- Body of the motor that drives a camera arm's elbow. It holds the stator and the shaft's front bearing, and carries heat to the arm.
- Datum: mounting face z = 0, gear toward −z.
- The arm's wall is 6 mm thick, with a Ø30 bore and four M3 screws on Ø49 at 45°. The gear's input is rigid, so play in this bore may be 0.01 mm at most.
- Room: a pocket 46.6 mm square, its corners cut off 29.8 mm from the axis. The part may stand out of it at the rear.
- Stator: Ø42 × 22, bonded, from z = 5; only its rim may bear.
- Bearing 15 × 24 × 5 from z = −2 to 3; shaft seal 15 × 21 × 3 from z = −6 to −3.
- Rear shield: seats at z = 31, with a Ø42 × 3 spigot and M3 screws on the same circle.
- Motor torque 0.6 Nm peak. 100 a year.

Torque is small here; alignment and heat decide. I mill and bore the housing from a 6061-T6 block, which conducts well and needs no tooling at this volume.

The outside is 46 mm square, 0.3 mm clear of the pocket on each side. That leaves 2 mm of wall beside the stator. The screws go in the corners, where 2 mm of metal remains between each M3 thread and the Ø42 bore.

The stator bore and the Ø24 bearing seat open to the same side, so one set-up can bore both true to each other. The stator's rim stands on a shoulder at z = 5, with a 2 mm relief inside it for the windings. A smaller Ø21 bore from the front takes the seal and leaves a shoulder for the bearing.

The pilot is 29.99 mm across and 6 mm long, as deep as the arm's wall. Front and rear threads are blind and don't meet.

The model, in CadQuery:

```python
"""Elbow motor housing."""

import math
import cadquery as cq

CLOSE = 0.01
GRIP = 0.01  # of a bearing ring in its seat or on its shaft
MOUTH = 0.3
PITCH = {3: 0.5}


class Motor:
    """A frameless motor in a square housing; z = 0 is its mounting face, and its shaft points to -z."""

    square = 46
    corner_r = 29.5
    length = 31
    stator_d = 42
    screw_pcd = 49
    screw = 3
    fit = CLOSE  # of its pilot and its shaft's nose


MOTOR_PILOT_D, MOTOR_PILOT = 30, 6
FRONT_BEARING = (15, 24, 5)
SHAFT_SEAL = (15, 21, 3)
FRONT_BEARING_Z, STATOR_Z = -2, 5


def top(z):
    return cq.Plane((0, 0, z), (1, 0, 0), (0, 0, 1))


def under(z):
    """A face that looks down; its y is the piece's -y."""
    return cq.Plane((0, 0, z), (1, 0, 0), (0, 0, -1))


def tap(body, plane, m, d, depth):
    """Cuts blind threads on the corner circle. A blind thread has three pitches of core hole under it."""
    pitch = PITCH[d]
    return (
        body.copyWorkplane(cq.Workplane(plane))
        .polarArray(m.screw_pcd / 2, 45, 360, 4)
        .cboreHole(d - pitch, d, depth, depth + 3 * pitch)
    )


def motor_outline(m):
    """The square of a motor, with its corners cut off."""
    half = m.square / 2
    flat = m.corner_r * math.sqrt(2) - half
    return [(half, -flat), (half, flat), (flat, half), (-flat, half), (-half, flat), (-half, -flat), (-flat, -half), (flat, -half)]


m = Motor()

stator_r = m.stator_d / 2
bearing_r = (FRONT_BEARING[1] - GRIP) / 2
seal_r = SHAFT_SEAL[1] / 2

# The seats of the seal, the bearing and the stator, with their lead-ins
bore = (
    cq.Workplane("XZ")
    .polyline([
        (0, -MOTOR_PILOT),
        (seal_r + MOUTH, -MOTOR_PILOT),
        (seal_r, -MOTOR_PILOT + MOUTH),
        (seal_r, FRONT_BEARING_Z),
        (bearing_r, FRONT_BEARING_Z),
        (bearing_r, STATOR_Z - 2),
        (stator_r - 2, STATOR_Z - 2),
        (stator_r - 2, STATOR_Z),
        (stator_r, STATOR_Z),
        (stator_r, m.length - MOUTH),
        (stator_r + MOUTH, m.length),
        (0, m.length),
    ])
    .close()
    .revolve(360, (0, 0, 0), (0, 1, 0))
)

housing = (
    cq.Workplane("XY")
    .polyline(motor_outline(m))
    .close()
    .extrude(m.length)
    .edges("|Z")
    .fillet(3.5)
    .union(cq.Workplane("XY").circle((MOTOR_PILOT_D - m.fit) / 2).extrude(-MOTOR_PILOT))
    .cut(bore)
)
housing = tap(housing, under(0), m, m.screw, 9)
housing = tap(housing, top(m.length), m, 3, 10)

result = housing
```
